The rotating plastic handle of a winch crank needs an axle that is fixed in the arm. All lengths are from the arm's outer face.

Inward: the arm has a 10.1 mm hole through 6.76 mm of steel, and a plain M10 nut, 8.4 mm high, goes on behind it.

Outward: the handle is 102 mm long. Its bore is 12.3 mm at the arm and widens to 13.8 mm at a step 83.5 mm along. From there a pocket of at least 17.3 mm runs to the open end. The handle needs about 0.8 mm of end play, and the axle must keep it from coming off.

A hand pushes with 190 N at the handle's middle, 51 mm out. The axle must be held from the open end while the nut is tightened. Outdoor use with salt; 50,000 a year.

The nut must clamp the arm and never the handle. So the 12 mm shank ends in a shoulder on the arm, and a 10 mm stud goes through. The shank is 84.3 mm long against the handle's 83.5 mm, which gives the end play.

The push bends the spindle with 190 N × 51 mm = 9.7 N m: 57 MPa in the shank, and about 100 MPa in the plain part of the stud.

The stud is 16 mm long, just past the nut. Its thread stops 5 mm short of the shoulder, inside the arm's hole, so the nut can pull up fully and the bending falls on plain metal.

A 17 mm head, 10 mm long, bears on the step and fits the pocket. It has an 8 mm hexagon socket, 5 mm deep, to hold it by. At this volume it is cold headed in C10C, with a rolled thread, and zinc plated.

CAD program (FreeCAD, mm):

```python
"""Grip screw. z = 0 is the shoulder that the nut draws against the arm. The grip runs on the plain shank and on the head."""

import math

import FreeCAD as App
import Part
from FreeCAD import Vector

HEAD_EDGE = 0.5
SPINDLE_D, SPINDLE_HEAD_D, SPINDLE_HEAD_L, SPINDLE_KEY, SOCKET_DEPTH = 12, 17, 10, 8, 5
STUD_D = 10
STUD_L = 16
STUD_CHAMFER = 1
GRIP_SEAT = 83.5
GRIP_PLAY = 0.4
SPINDLE_L = GRIP_SEAT + 2 * GRIP_PLAY

shank = Part.makeCylinder(SPINDLE_D / 2, SPINDLE_L)

head = Part.makeCylinder(SPINDLE_HEAD_D / 2, SPINDLE_HEAD_L, Vector(0, 0, SPINDLE_L))
head_top = SPINDLE_L + SPINDLE_HEAD_L
head = head.makeChamfer(HEAD_EDGE, [e for e in head.Edges if e.BoundBox.ZMin > head_top - 0.01])

stud = Part.makeCylinder(STUD_D / 2, STUD_L, Vector(0, 0, -STUD_L))
stud = stud.makeChamfer(STUD_CHAMFER, [e for e in stud.Edges if e.BoundBox.ZMax < -STUD_L + 0.01])

spindle = shank.multiFuse([head, stud])

socket_r = SPINDLE_KEY / math.cos(math.pi / 6) / 2
corners = [
    Vector(
        socket_r * math.cos(i * math.pi / 3),
        socket_r * math.sin(i * math.pi / 3),
        head_top - SOCKET_DEPTH,
    )
    for i in range(6)
]
socket = Part.Face(Part.makePolygon(corners + corners[:1])).extrude(Vector(0, 0, SOCKET_DEPTH))

result = spindle.cut(socket).removeSplitter()
Part.show(result)
```
